Needed: the upright between the floor plate and the top plate of a robot's stand, 100 a year.

- The plates' facing surfaces are 235.5 mm apart and parallel.
- Seen from the robot's centre, the top plate reaches 250 mm forward, 300 mm back and 260 mm to each side. The floor plate reaches at least 250 mm to every side.
- The robot's four M16 bolts stand at 150 mm forward and back, 150 mm left and right. Their threads are tapped right through the top plate, so the space below them must be free.
- Loads: 2.4 kN of weight, 4,500 N m of tipping moment in any direction, 1,875 N m of twist.
- The robot reaches 2.1 m; the upright may add no more than 0.1 mm of movement there.
- Paint booth, indoors.

Stiffness matters more than strength here, and the bolts want a clear inside. A square hollow section does both with one cut. I take 400 x 400 x 10 mm in S235, sawn to 235.5 mm.

The inner faces stand 190 mm from the centre, so the M16 threads at 150 mm break through with 32 mm to spare. Outside, at least 50 mm of top plate is left for a fillet weld.

The section has a second moment of 3.96 x 10⁸ mm⁴. Under 4,500 N m it tilts by 4.5 x 10⁶ x 235.5 / (210,000 x 3.96 x 10⁸) = 0.000013 rad, or 0.03 mm at 2.1 m. The bending stress is about 3 MPa at most, when the moment acts across the corners.

Welded to both plates, it needs no holes or machining of its own. It is painted together with them.

The model, in build123d:

```python
"""Column."""

from build123d import *

FOOT_Z = 275  # top of the pedestal
PLATE, TOP_THICK = 20, 19.5  # the top plate is ground flat after welding
COLUMN, COLUMN_WALL, COLUMN_CORNER = 400, 10, 15
COLUMN_HEIGHT = FOOT_Z - PLATE - TOP_THICK

with BuildPart() as column:
    with BuildSketch():
        RectangleRounded(COLUMN, COLUMN, COLUMN_CORNER)
        RectangleRounded(COLUMN - 2 * COLUMN_WALL, COLUMN - 2 * COLUMN_WALL, COLUMN_CORNER - COLUMN_WALL, mode=Mode.SUBTRACT)
    extrude(amount=COLUMN_HEIGHT)

result = column.part
```
